Front and rear legs of a small walking toy sit on cross axles, one leg at each end. Design that axle; 200,000 are needed a year, two per toy.

- It turns in plain plastic bores of 2.08 mm, whose straight parts lie 7.4 to 10.2 mm from the toy's mid-plane on both sides.
- Each leg's hub starts 10.5 mm from the mid-plane and has an inner shoulder at 19 mm. The axle's ends must meet both shoulders, since they set the legs' end play.
- The hub bore clears 2 mm steel, except over its last 2.4 mm, where five plastic ribs stand on a 1.8 mm circle.
- One leg goes on first; the bare end is then passed through both bores, and the second leg is pushed on by a child's thumb with no more than 40 N.
- Torque up to 3.6 mN m; slow, dry, sometimes damp.

The tip has to do two things that conflict: slide through a 2.08 mm bearing, and then hold a leg against turning. A knurl raised on full 2 mm steel would stand proud and scrape the bearing. So each end is stepped down to 1.9 mm over 2.4 mm, and the knurl's crests come back only to 2.0.

Just that length meets the ribs in the hub. The rest of the hub slides on freely, which keeps the push within a thumb's reach; I estimate 25 N, to be tested.

The length is 38 mm, from shoulder to shoulder. Both ends are alike, so it cannot be fitted the wrong way round. A 0.3 mm chamfer leads the tip into bearing and hub.

Wire cut and cold formed wastes little steel at this volume, and nickel plating guards it against damp.

The model, in CadQuery:

```python
"""Medium axle. Its knurls are drawn plain: the model shows the 1.9 mm tips without their crests of 2.0 mm."""

import cadquery as cq

LEFT, RIGHT = 1, -1
LEAD_IN = 0.2
SHAFT_D, SHAFT_CHAMFER = 2, 0.3
TIP_D = 1.9
TIP_LENGTH = 2.4
MEDIUM_AXLE = 38


def shaft_end(level, way, knurled):
    """The outline of a shaft from its axis at an end, on along way: a chamfer, and the step down for a knurl."""
    radius = (TIP_D if knurled else SHAFT_D) / 2
    step = [(radius, TIP_LENGTH), (SHAFT_D / 2, TIP_LENGTH + LEAD_IN)] if knurled else []
    return [(r, level + way * z) for r, z in [(0, 0), (radius - SHAFT_CHAMFER, 0), (radius, SHAFT_CHAMFER), *step]]


def shaft_outline(length, knurled=()):
    """knurled: the sides that have a knurled tip; z = 0 is the right end."""
    return [*shaft_end(0, 1, RIGHT in knurled), *reversed(shaft_end(length, -1, LEFT in knurled))]


outline = shaft_outline(MEDIUM_AXLE, (LEFT, RIGHT))

shaft = cq.Workplane("XZ").polyline(outline).close().revolve(360, (0, 0, 0), (0, 1, 0))

result = shaft
```
